In a 15 kV drop-out fuse cutout, a sprung lever latches the fuseholder and throws out the link's tail when the link melts. This part is the shaft that the lever turns on. Distances are from the middle of its axis.

- A brass casting carries it in 6 mm bores, from 12.5 to 32 mm on each side. The bores run through 12 mm journals.
- The lever's two ears are 1.6 mm stainless sheet with 6 mm holes, their outer faces at 12 mm. They must still turn freely through 70 degrees after decades outdoors.
- A torsion spring, 8.2 mm inside, lies round the shaft between the ears and presses on it with about 70 N.
- The ears load the shaft with up to 180 N together.
- Beyond the journals' ends, stay within their 12 mm outline, because the holder is hung in open hinge pockets.
- It goes in from one side and is never removed.
- 30,000 a year.

Since the shaft is never taken out, it can be a rivet. I choose a semi-tubular one: only its hollow end is rolled over, so setting takes little force and the shank keeps its size inside the ears.

The shank is 5.9 mm, which leaves 0.1 mm of play in the 6 mm holes. Strength does not decide this size: even all 250 N at the middle of the 25 mm between the bores gives 250 x 25 / 4 / 20.2 mm³ = 77 MPa.

The grip is 64 mm, across both journals. The head is 9 x 2 mm and the rolled end 9 x 1 mm. Each covers a ring 1.5 mm wide round the bore and stays 1.5 mm inside the journal's outline, so neither catches in the hinge. The 4 mm hollow ends 1.5 mm inside the journal, far outside the ears, so the loaded length is solid.

Stainless 304 will not rust and seize the ears, and it is ductile enough to head and roll. Cold heading suits 30,000 a year and wastes almost no wire.

The model, in OpenSCAD:

```openscad
// Flipper shaft.

$fn = 96;

JOURNAL_L = 64;
RIVET_D = 5.9;
RIVET_HEAD_D = 9;
RIVET_HEAD_H = 2;
RIVET_ROLL_H = 1;
RIVET_BORE = 4;
RIVET_BORE_DEPTH = 1.5;  // below the roll
grip = JOURNAL_L;

head_chamfer = RIVET_HEAD_H / 4;
roll_fillet = 0.8 * RIVET_ROLL_H;

function arc(centre, r, from, to, steps = 24) =
    [for (i = [0:steps])
        let (a = from + (to - from) * i / steps)
        centre + r * [cos(a), sin(a)]];

module rivet() {
    roll_top = grip / 2 + RIVET_ROLL_H;
    head_bottom = -grip / 2 - RIVET_HEAD_H;
    bore_bottom = grip / 2 - RIVET_BORE_DEPTH;

    rotate_extrude()
        polygon(concat(
            // head
            [
                [0, head_bottom],
                [RIVET_HEAD_D / 2 - head_chamfer, head_bottom],
                [RIVET_HEAD_D / 2, head_bottom + head_chamfer],
                [RIVET_HEAD_D / 2, -grip / 2]
            ],
            // shank
            [
                [RIVET_D / 2, -grip / 2],
                [RIVET_D / 2, grip / 2]
            ],
            // roll, rounded outside and into the bore
            [[RIVET_HEAD_D / 2, grip / 2]],
            arc([RIVET_HEAD_D / 2 - roll_fillet, roll_top - roll_fillet], roll_fillet, 0, 90),
            arc([RIVET_BORE / 2 + roll_fillet, roll_top - roll_fillet], roll_fillet, 90, 180),
            // bore
            [
                [RIVET_BORE / 2, bore_bottom],
                [0, bore_bottom]
            ]
        ));
}

rivet();
```
